Design the disc that brakes an uncoiler's spindle with 250 N m, often dragging for hours at up to 10.6 rpm in a dusty press shop. It sits on a 90 mm seat against a 100 mm shoulder, the datum, over a key 25 wide, 45 long and 5 proud, and a nut housing of 112 mm outside clamps its far face 50 from the shoulder. Two 48 mm round pads close on it at 145 radius from open positions 14.5 and 27.5 behind the shoulder, inside a caliper slot that runs from 118 to 176 radius; 120 are needed a year.

Cast iron wears well against brake linings, and a sand casting gives disc and hub in one piece without a costly tool. It is then turned from each side and broached.

- **Disc:** 12 mm thick, so each open pad clears it by 0.5 mm. At 340 mm diameter it reaches 1 mm past the linings and stays 6 mm inside the caliper's slot.
- **Hub:** 150 mm diameter and 50 long, to fill the space between shoulder and nut housing. It stands 15 mm in front of the disc and 23 behind.
- **Key:** 250 N m at 45 mm radius is 5.6 kN. On the key's straight 20 mm, 5 mm high, that presses with 56 MPa. The hub keeps 24.6 mm of iron over the keyway.

Full drag at top speed makes about 280 W, which has to leave through the sheet guard over the disc; how warm it gets is to be tested.

The part in CadQuery (millimetres):

```python
"""Brake disc. Its axis is z, which runs backward along the spindle; the shoulder is at z = 890."""

import cadquery as cq

MOUTH = 1  # chamfer of the hub's bore
LEAD = 1  # chamfer of ends and shoulders
BRAKE_HUB_Y = 890
DISC_Y = 905
DISC_T = 12
DISC_D = 340
DISC_BORE, DISC_HUB_D = 90, 150
NUT_HOUSING_Y = 940
KEY_WIDTH, KEY_DEPTH = 25, 5.4

flange = (
    cq.Workplane("XY", origin=(0, 0, DISC_Y))
    .circle(DISC_D / 2)
    .extrude(DISC_T)
    .edges("%CIRCLE")
    .chamfer(LEAD)
)

keyway = cq.Workplane("XY", origin=(0, 0, BRAKE_HUB_Y)).box(
    DISC_BORE / 2 + KEY_DEPTH, KEY_WIDTH, NUT_HOUSING_Y - BRAKE_HUB_Y, centered=(False, True, False)
)

disc = (
    cq.Workplane("XY", origin=(0, 0, BRAKE_HUB_Y))
    .circle(DISC_HUB_D / 2)
    .extrude(NUT_HOUSING_Y - BRAKE_HUB_Y)
    .faces("<Z or >Z")
    .edges()
    .chamfer(LEAD)
    .union(flange)
    .faces(">Z")
    .workplane(origin=(0, 0, NUT_HOUSING_Y))
    .hole(DISC_BORE)
    .faces("<Z or >Z")
    .edges(cq.selectors.RadiusNthSelector(0))
    .chamfer(MOUTH)
    .cut(keyway)
)

result = disc
```
